A multirotor's hub has an open top plate with electronics on it. Design the cover that keeps rain and sun off them and shows the pilot which way the craft faces. Yearly need: 200.

Datum: centre of the plate's upper face, front toward −y.

- The plate has six edges, 72 mm long and 168 mm from the centre, at 0°, 60° and so on. Straight edges join them, and the corners are rounded to 8 mm.
- Six posts with M3 threads carry the cover: at (±40, −144), 22 mm high; at (±120, −75), 20 mm; at (±120, 75), 30 mm.
- Electronics and their leads fill the room within 80 mm of the centre, up to 25 mm high.
- A compass, 24 mm square and 9 mm high, sits at (0, 135).
- Bolt heads, 5 mm high, stand up to 163 mm out.
- It comes off often for service, and carries only wind and its own weight.

Two hundred large, thin covers a year suit vacuum forming over a one-sided tool. ASA keeps its colour and toughness in sunlight, and red shows well against the sky.

The wall is 2 mm. The sides follow the plate's outline and lean in by 4°, so the cover releases from the tool. Its rim ends 0.5 mm above the plate, so the posts, and not the rim, set its height.

A flat sheet of this size would drum in the rotors' wash. Creased shoulders and a raised spine stiffen it. The spine is highest, about 68 mm, ahead of the middle and falls toward the rear, which tells front from back. Behind the crown its middle is scooped out.

At each post the skin dips to a flat seat 8 mm across. The dimples flare at 40°, so the sheet draws into them without tearing; I allow for thinning to 1.6 mm at the front pair. A 3.4 mm hole is drilled in each seat after forming.

CAD program (build123d, mm):

```python
"""Canopy."""

import functools
import math
from build123d import *

ARMS = 6
ARM_STEP = 360 / ARMS
CLEAR = {3: 3.4, 4: 4.5, 5: 5.5, 6: 6.6}  # clearance holes
HUB_R, HUB_FLAT = 168, 72  # flats at the arms: distance and width
CANOPY_ROWS = (
    (-180, 2, 5, 58, 15, 42, 9, 3, 3),
    (-140, 4, 10, 61, 29, 45, 28, 38, 41),
    (-95, 12, 20, 64, 41, 48, 42, 62, 66),
    (-50, 16, 27, 68, 49, 50, 48, 66, 65),
    (0, 17, 32, 74, 51, 52, 47, 57, 50),
    (60, 17, 35, 80, 47, 52, 43, 47, 41),
    (120, 17, 31, 72, 39, 48, 36, 38, 35),
    (180, 14, 21, 60, 26, 42, 24, 25, 25),
)
CANOPY_SIDE, CANOPY_WING, CANOPY_RIDGE, CANOPY_CREASE = 190, 125, 18, 8
CANOPY_WALL, CANOPY_DRAFT, CANOPY_CORNER, CANOPY_EDGE, CANOPY_GAP = 2, 4, 8, 4, 0.5
CANOPY_STATIONS = (190, 125, 92, 76, 68, 60, 48, 33, 18, 0)
CANOPY_SCREWS = {"Front post": (40, -144, 22, 1.6), "Side post": (120, -75, 20, 1.9), "Rear post": (120, 75, 30, 2)}  # a pair of each: x, y, height, and the wall in its dimple
DIMPLE_D, DIMPLE_FLARE, DIMPLE_DEEP = 8, 40, 25
UP = (Align.CENTER, Align.CENTER, Align.MIN)


def tan(degrees):
    return math.tan(math.radians(degrees))


def polar(r, degrees, side=0):
    c, s = math.cos(math.radians(degrees)), math.sin(math.radians(degrees))
    return r * c - side * s, r * s + side * c


def hub_outline(inset=0):
    half = HUB_FLAT / 2 - inset * tan(ARM_STEP / 4)
    return [polar(HUB_R - inset, k * ARM_STEP, side * half) for k in range(ARMS) for side in (-1, 1)]


CANOPY_POSTS = [(side * x, y, post, floor) for x, y, post, floor in CANOPY_SCREWS.values() for side in (-1, 1)]


def canopy_roof(wall=0):
    """Lofted through curves that run from side to side over wing, shoulder, valley and spine; with a wall, its underside."""
    skin = canopy_roof().faces().sort_by(Axis.Z)[-1] if wall else None
    sections = []
    for y, side, wing, crease_x, crease_z, foot_x, foot_z, ridge, middle in CANOPY_ROWS:
        drop = crease_z - wing
        half = [(CANOPY_SIDE, side), (CANOPY_WING, wing), (crease_x + 3 * CANOPY_CREASE, wing + 0.45 * drop), (crease_x + CANOPY_CREASE, wing + 0.8 * drop), (crease_x, crease_z),
                (crease_x - CANOPY_CREASE, crease_z), (foot_x, foot_z), ((foot_x + CANOPY_RIDGE) / 2, (foot_z + ridge) / 2), (CANOPY_RIDGE, ridge), (0, middle)]
        if wall:
            half = [(x, z - wall / abs(skin.normal_at((x, y, z)).Z)) for x, z in half]
        points = [(-x, y, z) for x, z in half] + [(x, y, z) for x, z in half[-2::-1]]
        curve = Edge.make_spline(points, parameters=[-u for u in CANOPY_STATIONS] + list(CANOPY_STATIONS[-2::-1]))
        sections.append(Wire([curve, *Wire.make_polygon([points[-1], (CANOPY_SIDE, y, -12), (-CANOPY_SIDE, y, -12), points[0]], close=False).edges()]))
    return Solid.make_loft(sections)


def canopy_plan(z, inset):
    with BuildSketch(Plane.XY.offset(z)) as plan:
        Polygon(*hub_outline(inset + z * tan(CANOPY_DRAFT)), align=None)
        fillet(plan.vertices(), CANOPY_CORNER - inset)
    return plan.sketch


@functools.cache
def canopy_body(inset=0):
    """The canopy as a solid; with an inset, the room under it."""
    high = max(max(row[-2:]) for row in CANOPY_ROWS) + 10
    roof = canopy_roof(inset)
    plans = [canopy_plan(z, inset) for z in (CANOPY_GAP, high)]
    with BuildPart() as body:
        loft(plans, ruled=True)
        add(roof, mode=Mode.INTERSECT)
        fillet(body.faces().sort_by(Axis.Z)[-1].edges(), CANOPY_EDGE - inset)
        for x, y, post, floor in CANOPY_POSTS:  # seats of the screws
            seat = DIMPLE_D / 2 + (inset / math.cos(math.radians(DIMPLE_FLARE)) - floor * tan(DIMPLE_FLARE) if inset else 0)
            with Locations((x, y, post + (0 if inset else floor))):
                Cone(seat, seat + DIMPLE_DEEP * tan(DIMPLE_FLARE), DIMPLE_DEEP, align=UP, mode=Mode.SUBTRACT)
    return body.part


outside, room = canopy_body(), canopy_body(CANOPY_WALL)
with BuildPart() as canopy:
    add(outside)
    add(room, mode=Mode.SUBTRACT)
    with Locations(*[(x, y) for x, y, post, floor in CANOPY_POSTS]):
        Hole(CLEAR[3] / 2)

result = canopy.part
```
